A grasper's thumb lever moves its pull rod through this piece. Datum: the axis of a 3.0 mm pocket drilled in the lever, square to the rod. "Ahead" means toward the jaws.

The pocket's front wall lies 1.5 to 3.0 mm ahead and has a slot 1.7 mm wide. The lever tilts 7 degrees and the piece moves 1.7 mm forward, so it must swivel and slide a little in the pocket.

A rubber lip with a 1.6 mm hole must seal on it. The lip lies 6 to 7 mm ahead with the jaws shut, 4.3 to 5.3 mm when open. The shaft tube, 3.2 mm bore, begins 8.5 mm ahead when shut. The M2 rod ends 14.5 mm ahead.

Pull is up to 350 N. The lever must also stop the rod turning under 0.1 N m, yet release it when lifted off. The piece has to draw out forwards through the tube. 3,000 a year.

A whole ball, 2.97 mm across, swivels and slides in the 3.0 mm pocket and still passes through the tube. Its neck is 1.5 mm, to clear the slot: 350 N over 1.77 mm² is 198 MPa. A 0.2 mm blend eases the corner at the ball. I turn the piece from 420 bar and harden it, since the ball bears on the narrow edges beside the slot.

Ahead of the neck comes a 2 mm round stem, 0.4 mm larger than the lip's hole, so the lip seals all round.

Two flats, 1.6 mm across, run from 2.0 to 3.8 mm ahead. They lie in the lever's slot and stop the rod after about 5 degrees of play. They end 0.5 mm short of the lip at full opening, so they don't break the seal.

From 9.5 mm the stem widens to a 3 mm sleeve that runs in the tube. It is tapped M2 for 4 mm, so 3 mm of rod can engage with 1 mm left for adjustment. Once it is adjusted, steam-proof thread lock fixes the rod in the sleeve; without it the rod could turn in the thread while the flats hold the piece.

The model, in OpenSCAD:

```openscad
// Rod ball. A whole ball on a neck, a stem with flats for the lever and a round for the rubber lip, and a tapped sleeve in the tube.

$fn = 96;

PLAY = 0.03;
LEAD_IN = 0.3;
ROD_D = 2;
// passes through the tube
BALL_D = 3;
BALL_NECK = 1.5;
BALL_BLEND = 0.2;
STEM_FROM = 2.2;
STEM_TO = 9.5;
BALL_L = 17.5;
// they lie in the lever's slot, so the rod can't turn in use
FLATS_W = 1.6;
FLATS_FROM = 1.8;
FLATS_TO = 3.8;
ROD_PITCH = 0.4;
BALL_TAPPED = 4;
BALL_DRILLED = 5.2;

eps = 0.01;

r = BALL_D / 2;
stem = ROD_D / 2;
neck = BALL_NECK / 2;
ball_r = (BALL_D - PLAY) / 2;

// centre of the blend between ball and neck
blend_y = neck + BALL_BLEND;
blend_x = -sqrt(pow(ball_r + BALL_BLEND, 2) - pow(blend_y, 2));
blend_a = atan2(blend_y, blend_x);

ball_steps = 48;
blend_steps = 12;

// half section as [radius, position along the rod]
profile = concat(
    [for (i = [0 : ball_steps])
        let (a = blend_a * i / ball_steps)
        ball_r * [sin(a), cos(a)]],
    [for (i = [1 : blend_steps])
        let (a = blend_a - 180 + (90 - blend_a) * i / blend_steps)
        [blend_y, blend_x] + BALL_BLEND * [sin(a), cos(a)]],
    [
        [neck, stem - neck - STEM_FROM],
        [stem, -STEM_FROM],
        [stem, -STEM_TO],
        [r, stem - r - STEM_TO],
        [r, LEAD_IN - BALL_L],
        [r - LEAD_IN, -BALL_L],
        [0, -BALL_L]
    ]
);

module ball() {
    rotate([0, 90, 0])
        rotate_extrude()
            polygon(profile);
}

module flats() {
    for (side = [-1, 1])
        translate([-(FLATS_FROM + FLATS_TO) / 2, 0, side * (FLATS_W + r) / 2])
            cube([FLATS_TO - FLATS_FROM, BALL_D, r], center = true);
}

module sleeve_hole() {
    translate([-BALL_L - eps, 0, 0])
        rotate([0, 90, 0]) {
            cylinder(d = ROD_D - ROD_PITCH, h = BALL_DRILLED + eps);
            cylinder(d = ROD_D, h = BALL_TAPPED + eps);
        }
}

difference() {
    ball();
    flats();
    sleeve_hole();
}
```
